Close the rear of a robot hand's drive barrel against rain and knocks, and hold the standing half of a small slip ring on its axis. The barrel is 58 mm outside and 52 mm inside, with three countersunk M3 holes 5 mm in from its end, at 60, 180 and 300 degrees. A 43 mm circuit board lies level with that end, and a magnet ring on the axis stands 4.3 mm beyond it, with cables looping behind. The slip ring's stem has a 9.9 mm round base. At 0 degrees a flat cable comes along the barrel's wall and turns in to the board. The cap comes off for service; 30 a year are built.

I turn the cap from 6061, like a shallow cup. Its spigot fits the 52 mm bore with 0.04 mm of play and reaches 9 mm in. The 3 mm wall takes the three M3 threads and still clears the board by 1.5 mm all round. Bare metal would let rain in, so non-setting flange sealant goes on the rim, round the spigot and under the screws' heads; the cap still comes off.

Outside it follows the barrel's 58 mm and stands out 9 mm, with a 3.6 mm chamfer against knocks. The end wall is 1.5 mm thick, so the inside floor lies 7.5 mm beyond the barrel. That leaves 3.2 mm behind the magnet ring for the cables.

A 10 mm seat, 0.5 mm deep, centres the slip ring's stem and leaves 1 mm of wall. A dab of silicone keeps the round base from turning, and lets go when the cap is pulled off. At 0 degrees a 10 mm cutter notches the spigot, 13 mm deep, to let the flat cable turn in. The threads are tapped in a jig, so that they line up with the notch.

The model, in build123d:

```python
"""Hand cap. The barrel's end lies at z = -80.5, and the cap closes it from below; 0 degrees is +X."""

import math
from functools import cache
from types import SimpleNamespace as Sizes
from build123d import *

SLIP = 0.04  # play of a pilot, taken off the shaft
LEAD = 0.5  # lead-in chamfer
LIP = 1.2
SHIELD_T = 4
STANDOFF = 16
BRAKE_EAR = 2
BOARD_T = 1.2
JOINT_GAP = 1
NUT_T = 2.5
DIAPHRAGM_GAP = 0.5
WAVE_WASHER = 0.5
NOTCH_W = 10
SPLINE_PILOT_H = 1.5  # on both faces of a circular spline
TUBE_HEAD = (4, 1.5)
RING_GAP = 0.6
SEAL_SUNK = 0.2


def joint_sizes(**given):
    """Levels along a joint's axis: z = 0 is the gear housing's front face, and the output points to +z."""
    j = Sizes(**given)
    j.hub = j.bearing[0] / 2 - 0.5
    j.pitch = (j.crb[0] + j.crb[1]) / 2
    j.top = j.wall + JOINT_GAP + j.spigot[1]
    j.cross = j.top - j.spigot[1] / 2
    j.sunk = max(j.m + 0.3, 4)
    j.boss_z = -j.crb[2] - NUT_T - DIAPHRAGM_GAP
    j.spline_z = j.boss_z - j.cup
    j.motor_z = j.spline_z - j.spline_w
    j.rim_z = j.motor_z + SPLINE_PILOT_H
    j.front_z = j.motor_z - 1.8 - j.bearing[2]
    j.stack_z = j.front_z - 0.5 - j.winding
    j.stack_end = j.stack_z - j.stack
    j.shield_z = j.stack_end - j.winding - 0.7
    j.brake_z = j.shield_z - SHIELD_T
    j.rear_z = j.brake_z + LIP + WAVE_WASHER
    j.board_z = j.brake_z - BRAKE_EAR - STANDOFF
    j.shaft_end = j.board_z + 1.7
    j.tube_end = j.board_z - BOARD_T - RING_GAP - j.magnet[1]
    j.head = j.tube[0] + TUBE_HEAD[0]
    j.head_z = j.wall - TUBE_HEAD[1]
    j.seal_z = j.wall - SEAL_SUNK - j.wiper[1]
    return j


JOINTS = {  # tube_fit: the cable tube's interference in the output flange; magnet: diameter and height of the output encoder ring
    "Large": joint_sizes(gear=25, ratio=160, rated=87, od=85, pcd=75, n=12, m=4, long=55, wall=7, spline_w=10, cup=21.8, pd=63.5, boss=(40, 20, 4), boss_pcd=30, boss_n=8, boss_screw=(6, 16), dowels=[],
                         crb=(40, 65, 10), spigot=(58, 13), wiper=(65, 4), register=67, cross_m=5, cross_at=(0, 60, 120, 180, 240, 300), stator=70, stack=12, winding=5, gap_d=51, rotor_bore=40, torque=0.9, amps=4.3, can=75,
                         bearing=(25, 32, 4), number=6705, shaft_bore=19, tube=(18, 16), tube_fit=0.035, magnet=(23, 4), bush=15, seal=(26, 4), code=30, brake=(62, 0.8), posts=50, board="Large", grams=(185, 85, 150, 245, 155, 200)),
    "Medium": joint_sizes(gear=17, ratio=120, rated=31, od=60, pcd=54, n=12, m=3, long=45, wall=5.5, spline_w=6.5, cup=21, pd=43.2, boss=(27, 10, 3), boss_pcd=18, boss_n=6, boss_screw=(4, 12), dowels=[30, 150, 270],
                          crb=(25, 41, 8), spigot=(36, 11), wiper=(42, 3), register=48, cross_m=4, cross_at=(45, 135, 225, 315), stator=50, stack=14, winding=4, gap_d=35, rotor_bore=26, torque=0.42, amps=2.2, can=54,
                          bearing=(15, 24, 5), number=6802, shaft_bore=9, tube=(8, 6), tube_fit=0.025, magnet=(13, 3), bush=8, seal=(12, 3), code=20, brake=(50, 0.5), posts=35, board="Small", grams=(65, 30, 48, 135, 50, 130)),
    "Small": joint_sizes(gear=14, ratio=100, rated=10, od=52, pcd=46, n=6, m=3, long=40, wall=5.5, spline_w=6, cup=17, pd=35.6, boss=(23, 11, 2.5), boss_pcd=17, boss_n=6, boss_screw=(4, 10), dowels=[],
                         crb=(25, 41, 8), spigot=(34, 11), wiper=(38, 3), register=40, cross_m=4, cross_at=(45, 135, 225, 315), stator=40, stack=10, winding=3, gap_d=25.5, rotor_bore=17, torque=0.15, amps=1, can=43.4,
                         bearing=(12, 21, 5), number=6801, shaft_bore=9, tube=(8, 6), tube_fit=0.025, magnet=(13, 3), bush=8, seal=(12, 3), code=20, brake=(40, 0.15), posts=35, board="Small", grams=(48, 18, 30, 70, 50, 80)),
}
LARGE, MEDIUM, SMALL = JOINTS.values()
HAND = Sizes(j=SMALL, d=58, length=86, at=37, branch=46, reach=46, cap=9)
CAP_WALL, CAP_SPIGOT, CAP_RING, CAP_NOTCH, CAP_ANGLES = 1.5, 9, 3, 13, (60, 180, 300)
STEM_SEAT = (10, 0.5)  # locates the slip ring in the hand cap
HIGH = (Align.CENTER, Align.CENTER, Align.MAX)
UP = (0, 0, 1)


def polar(r, angle):
    return r * math.cos(math.radians(angle)), r * math.sin(math.radians(angle))


def half_section(*corners, plane=Plane.XZ):
    """Half the section of a turned piece, from (r, z) corners; a third number is that corner's chamfer."""
    points = []
    for before, corner, after in zip(corners[-1:] + corners[:-1], corners, corners[1:] + corners[:1]):
        here = Vector(*corner[:2])
        points += [here + (Vector(*side[:2]) - here).normalized() * corner[2] for side in (before, after)] if len(corner) == 3 else [here]
    with BuildSketch(plane) as section:
        with BuildLine():
            Polyline(*points, close=True)
        make_face()
    return section.sketch


def on_face(points, z, way=UP):
    return [Plane((x, y, z), z_dir=way).location for x, y in points]


def round_about(r, angles, z):
    """Places on a cylinder about Z, each facing outward."""
    return [Plane((*polar(r, a), z), x_dir=UP, z_dir=(*polar(1, a), 0)).location for a in angles]


def drilled(places, d, depth):
    with Locations(*places):
        Cylinder(d / 2, depth, align=HIGH, mode=Mode.SUBTRACT)


def cap_places(t, d):
    return round_about(d / 2, CAP_ANGLES, t.j.wall - t.length + CAP_SPIGOT / 2 + 0.5)


def cap_notch(t):
    return t.j.od / 2 + 1 - NOTCH_W / 2, 0


def barrel_cap(t):
    """In the coordinates of the joint that it closes."""
    z, r = t.j.wall - t.length, (t.j.od - SLIP) / 2
    inside, edge = r - CAP_RING, t.d / 16
    with BuildPart() as cap:
        revolve(half_section((0, z - t.cap), (t.d / 2, z - t.cap, edge), (t.d / 2, z), (r, z), (r, z + CAP_SPIGOT, LEAD), (inside, z + CAP_SPIGOT), (inside, z - t.cap + CAP_WALL), (0, z - t.cap + CAP_WALL)), Axis.Z)
        drilled(cap_places(t, 2 * r), 3, CAP_RING + 0.6)
        drilled(on_face([cap_notch(t)], z + CAP_SPIGOT), NOTCH_W, CAP_NOTCH)  # way for the bus cable
    return cap.part


@cache
def make_hand_cap():
    with BuildPart() as cap:
        add(barrel_cap(HAND))
        drilled(on_face([(0, 0)], SMALL.wall - HAND.length - HAND.cap + CAP_WALL), *STEM_SEAT)
    return cap.part


result = make_hand_cap()
```
